An operator sets up a large cutting machine from a small platform with a sheet-metal wall in front. This part holds the touch console at a readable slope on that wall.

- Console: 380 x 300 mm, 60 mm thick, 6.5 kg, fixed from below by four M5 screws on 320 x 240 mm.
- Its 10 mm cable comes up from beneath and must be hidden by the console.
- The face slopes 15° down toward the operator.
- The wall is upright, of 3 mm steel, and the desk is welded to it. Beside the desk it is stiffened by a 40 mm square tube, 5 mm from one cheek, and by its own edge, folded 40 mm toward the operator, 47 mm from the other.
- People lean on the front edge: allow 300 N.
- Leave room for the operator's thighs under the front.
- 40 a year, indoors, painted.

The desk is one blank of 3 mm DC01, laser-cut and folded down along both sides and the front. The top is 390 x 350 mm, which leaves a 5 mm margin beside the console. The folded cheeks carry the load back to the wall, which is stiffened beside each of them, so no strut is needed underneath.

The cheeks are 90 mm deep near the wall and taper to 25 mm at the front, which keeps them clear of the operator's legs. Their wall ends are cut at 15°, so that they stand flush on the upright wall while the top slopes. That cut sets the angle, and no welding fixture has to.

Leaning on the edge gives 300 N x 350 mm = 105 N m. The two cheeks have about 7 cm³ at the wall, so they see some 15 MPa.

The front edge has a lip folded down 25 mm, as deep as the cheeks are there, and welded to them at its ends. Bare 3 mm sheet between the cheeks would be too weak: 300 N on its middle gives 300 N x 384 mm / 4 = 29 N m. Some 150 mm of the top would share this, with 0.225 cm³, so it would see about 130 MPa and sag 5 mm, while DC01 may yield from 140 MPa. It would also be a raw edge under people's hands. With 50 mm of the top, the lip has about 0.5 cm³, which brings the edge down to some 57 MPa and 0.2 mm.

The lip ends 0.5 mm short of each cheek, so that both can be folded. The weld closes this gap and the 6 mm notch that the bends leave at each front corner, and is ground round there for people's hands.

Four 5.5 mm holes take the console's screws. A 20 mm hole for the cable lies 110 mm from the wall, under the console's body.

CAD program (build123d, mm):

```python
"""Console desk."""

import math
from functools import cache
from build123d import *

def paired(*values):
    return sorted({sign * v for v in values for sign in (-1, 1)})


def grid(xs, ys):
    return [(x, y) for x in xs for y in ys]


def moved(points, dx, dy):
    return [(x + dx, y + dy) for x, y in points]


CLEAR = {3: 3.4, 4: 4.5, 5: 5.5, 6: 6.6, 8: 9, 10: 11, 12: 13.5, 16: 17.5, 24: 26}  # ISO 273
WALL_T = 3
CONSOLE_SCREWS = grid(paired(160), paired(120))
DESK = (390, 350, 90)
DESK_LIP = 25  # depth of the front lip, and of the cheeks where they meet it
DESK_SLOPE = 15
DESK_MID = 195
DESK_HOLE = (20, 110)
UNDER_TOP = (Align.CENTER, Align.CENTER, Align.MAX)


def level(z):
    return Plane.XY.offset(z)


def drill(plane, points, d, depth):
    with Locations(plane), Locations(*points):
        Cylinder(d / 2, depth, align=UNDER_TOP, mode=Mode.SUBTRACT)


def bend_radius(t):
    return t if t < 6 else 1.25 * t


def folded_section(line, t, radius=None):
    """The section of a sheet that lies to the left of a line and is folded at its corners."""
    radius, line = radius or bend_radius(t), [Vector(p) for p in line]
    lefts = [Vector(0, 0, 1).cross(b - a).normalized() for a, b in zip(line, line[1:])]
    corners = list(zip(lefts[:1] + lefts, lefts + lefts[-1:]))
    other = [p + (a + b) * (t / (1 + a.dot(b))) for p, (a, b) in zip(line, corners)]
    with BuildSketch() as sketch:
        Polygon(*line, *reversed(other), align=None)
        for p, q, (a, b) in list(zip(line, other, corners))[1:-1]:
            outside, inside = (p, q) if a.cross(b).Z > 0 else (q, p)
            fillet(sketch.vertices().sort_by_distance(inside)[0], radius)
            fillet(sketch.vertices().sort_by_distance(outside)[0], radius + t)
    return sketch.sketch


def channel(width, height, t):
    return folded_section([(-width / 2, height), (-width / 2, 0), (width / 2, 0), (width / 2, height)], t)


@cache
def make_console_desk():
    """Drawn upside down: its face lies on z = 0 and the cheeks rise from it. They are cut to stand against the wall, which is at y = 0; the front edge is at y = -350."""
    (width, length, height), fold = DESK, 2 * WALL_T
    with BuildPart() as desk:
        with BuildSketch(Plane.XZ):
            add(channel(width, height, WALL_T))
        extrude(amount=length)
        with BuildSketch(Plane.YZ):
            Polygon((0, fold), (0, height), ((fold - height) * math.tan(math.radians(DESK_SLOPE)), height), align=None)
            Polygon((-length, DESK_LIP), (-70, height), (-length, height), align=None)
            Polygon((-length, 0), (fold - length, 0), (fold - length, fold), (-length, fold), align=None)  # room for the lip's bend, and a notch at each corner
        extrude(amount=width, both=True, mode=Mode.SUBTRACT)
        with BuildSketch(Plane.YZ):  # the front lip, between the cheeks' bends
            add(folded_section([(-length, DESK_LIP), (-length, 0), (2 * fold - length, 0)], WALL_T))
        extrude(amount=width / 2 - fold, both=True)
        with Locations((0, WALL_T / 2 - length, (fold + DESK_LIP) / 2)):  # past the bends it reaches to 0.5 from each cheek, and is welded there
            Box(width - 2 * WALL_T - 1, WALL_T, DESK_LIP - fold)
        drill(level(WALL_T), moved(CONSOLE_SCREWS, 0, -DESK_MID), CLEAR[5], WALL_T)
        drill(level(WALL_T), [(0, -DESK_HOLE[1])], DESK_HOLE[0], WALL_T)
    return desk.part


result = make_console_desk()
```
